Two adjoining walls of a control box's hood are wanted, running from the underside of a 20 mm saddle to a lid, 385 x 330 mm, that seats 290 mm above the saddle's top; the hood must lift straight off. From the saddle's front left top corner, the left wall has to pass a beam 264 to 325 mm back and 115 mm high, the ends of the rails on its front, from 242 mm back and up to 107 mm high, a belt on edge just over the beam's front up to 141 mm high, a 22 mm damper 222 mm back and 9 mm down, and pressure switches from 46 to 107 mm back, up to 52 mm high. The front wall passes a cable chain from 260 to 337 mm along and 38 mm high. The saddle ends 215 mm along; beyond it a sheet floor goes on at the height of its top. One M4 thread holds each wall, 12 mm down, at 163 mm back and 81 mm along. The drives inside need cooling air; 400 a year.

Lifting straight off decides the openings: beam, belt, damper, switches and chain must all leave through the bottom edge. So the left wall has one stepped cut-out for damper and beam, with a 12 mm wide notch on top for the belt. A second cut-out, 67 mm wide, clears the switches. The front wall is cut away over the chain, 108 mm wide and 42 mm high. From 202 mm along, its lower edge lies only 2 mm below the saddle's top, as there is hardly any saddle left to cover.

Both walls are one piece of 1.5 mm DC01 with a single bend, which saves a corner weld. The other two edges are welded to the back half and ground flush before painting.

Cooling air passes through slanted slots 5 mm wide, 22 in the front and 18 in the side, cut by the same laser. Each wall needs only one M4 screw, because the hood also sits round the saddle's edge.

CAD program (build123d, mm):

```python
"""Box front. The origin is on the saddle's top, 108.5 to the right of its front left corner and 163.5 behind it; x runs along the front wall, y back and z up."""

import math
from collections import namedtuple
from build123d import *

CLEAR = {3: 3.4, 4: 4.5, 5: 5.5, 6: 6.6, 8: 9, 10: 11, 12: 13.5, 16: 18}
Guide = namedtuple("Guide", "size rail_w rail_h screw grip height block_w block_l across along thread")
GUIDE_20 = Guide(20, 20, 17.5, 5, 9, 30, 44, 77, 32, 36, 6)  # HGH20
SADDLE_T = 20
REGISTER = 5.5
BOX_LEFT = -110
BOX_RIGHT = 275
BOX_HALF = 165
BOX_SEAM = 290
BOX_T = 1.5
BOX_IN = BOX_HALF - BOX_T
BOX_SIDE_SCREWS, BOX_END_SCREWS = [(0, -12)], [(-27, -12)]
VENT_W = 5
BOX_VENT_PITCH = 16
SIDE_VENT_PITCH = 14.5
VENT_RISE = 22
EJECTORS = [(BOX_LEFT, -71), (BOX_LEFT, -104)]
KICK_H = 120
KICK_Y = 96
KICK_BELT_Y = 6
PLATE_T = 15
PLATE_BACK = PLATE_T + GUIDE_20.height
ROOT_BUFFER = (KICK_Y - PLATE_BACK + PLATE_T / 2, -9)  # y and z of the damper's axis, in the saddle's edge
WAYS = {"+x": (1, 0, 0), "-x": (-1, 0, 0), "+y": (0, 1, 0), "-y": (0, -1, 0), "+z": (0, 0, 1), "-z": (0, 0, -1)}
HANGING = (Align.CENTER, Align.CENTER, Align.MAX)
CUT = Mode.SUBTRACT


def frame(origin, z, x=None):
    z = WAYS.get(z, z)
    return Plane(origin, WAYS.get(x, x) or ((0, 1, 0) if abs(z[0]) > 0.5 else (1, 0, 0)), z).location


def on(way, level, spots):
    """Places on the face that looks this way at that level; spots are in the other two axes."""
    k = "xyz".index(way[1])
    return [frame((*spot[:k], level, *spot[k:]), way) for spot in spots]


def outline(corners):
    """A face through corners (x, y) or (x, y, radius)."""
    points, ends, edges = [Vector(*c[:2]) for c in corners], [], []
    for k, corner in enumerate(corners):
        here = points[k]
        back, ahead = (points[k - 1] - here).normalized(), (points[(k + 1) % len(points)] - here).normalized()
        radius, half = corner[2] if len(corner) > 2 else 0, math.radians(back.get_angle(ahead)) / 2
        reach = radius / math.tan(half)
        ends.append((here + back * reach, here + ahead * reach))
        if radius:
            edges.append(Edge.make_three_point_arc(ends[-1][0], here + (back + ahead).normalized() * (radius / math.sin(half) - radius), ends[-1][1]))
    edges += [Edge.make_line(ends[k - 1][1], ends[k][0]) for k in range(len(ends)) if (ends[k - 1][1] - ends[k][0]).length > 1e-6]
    face = Face(Wire(edges))
    return face if face.normal_at().Z > 0 else -face


def folded(line, t, radius=None):
    """The section of a sheet that lies to the left of the line, with its bend radii."""
    points, radius = [Vector(*p) for p in line], radius or t
    left = [Vector(0, 0, 1).cross((b - a).normalized()) for a, b in zip(points, points[1:])]
    near, far = [], []
    for point, a, b in zip(points, left[:1] + left, left + left[-1:]):
        turn, other = a.cross(b).Z, point + (a + b) * (t / (1 + a.dot(b)))
        near.append((point.X, point.Y, abs(turn) > 1e-6 and radius + t * (turn > 0)))
        far.append((other.X, other.Y, abs(turn) > 1e-6 and radius + t * (turn < 0)))
    return outline(near + far[::-1])


def across_y(y):
    """The sketch plane at y with x to the right and z up; it extrudes toward -y."""
    return Plane.XZ.offset(-y)


def drill(places, d, depth):
    with Locations(*places):
        Cylinder(d / 2, depth, align=HANGING, mode=CUT)


def vent(a, b, width=VENT_W):
    """A slot in the current sketch, from centre a to centre b."""
    SlotCenterPoint(((a[0] + b[0]) / 2, (a[1] + b[1]) / 2), b, width)


with BuildPart() as front:
    with BuildSketch(Plane.XY.offset(-SADDLE_T)):
        add(folded([(BOX_LEFT, BOX_IN), (BOX_LEFT, -BOX_HALF), (BOX_RIGHT, -BOX_HALF)], BOX_T))
    extrude(amount=SADDLE_T + BOX_SEAM)
    with BuildSketch(Plane.YZ.offset(BOX_LEFT)):
        beam_top, belt = KICK_H - REGISTER + 2, KICK_Y + KICK_BELT_Y
        add(outline([(76, 6, 2), (ROOT_BUFFER[0] - 15, 6, 2), (ROOT_BUFFER[0] - 15, -30), (BOX_HALF, -30), (BOX_HALF, beam_top), (belt + 4, beam_top),
                     (belt + 4, beam_top + 27, 2), (belt - 8, beam_top + 27, 2), (belt - 8, beam_top), (76, beam_top, 2)]))
        with Locations(((EJECTORS[0][1] + EJECTORS[1][1]) / 2, 0)):
            RectangleRounded(67, 108, 2)
            with Locations((0, 66)):
                SlotOverall(67, 2)  # the slit over the pressure switches
        for k in range(18):
            vent((132 - k * SIDE_VENT_PITCH, 172), (112 - k * SIDE_VENT_PITCH, 206))
    extrude(amount=BOX_T, mode=CUT)
    with BuildSketch(across_y(-BOX_HALF)):
        add(outline([(93, -30), (BOX_RIGHT + 1, -30), (BOX_RIGHT + 1, -2), (240, -2), (240, 42, 2), (132, 42, 2), (132, -2), (93, -2, 2)]))
        for k in range(22):  # an upper and a lower row that share three long slots
            x, low, high = -82 + k * BOX_VENT_PITCH, VENT_RISE * (k >= 9), VENT_RISE * (k <= 11)
            vent((x - low, 98 - low), (x + high, 98 + high))
    extrude(amount=-BOX_T, mode=CUT)
    drill(on("-x", BOX_LEFT, BOX_SIDE_SCREWS) + on("-y", -BOX_HALF, BOX_END_SCREWS), CLEAR[4], BOX_T)

result = front.part
```
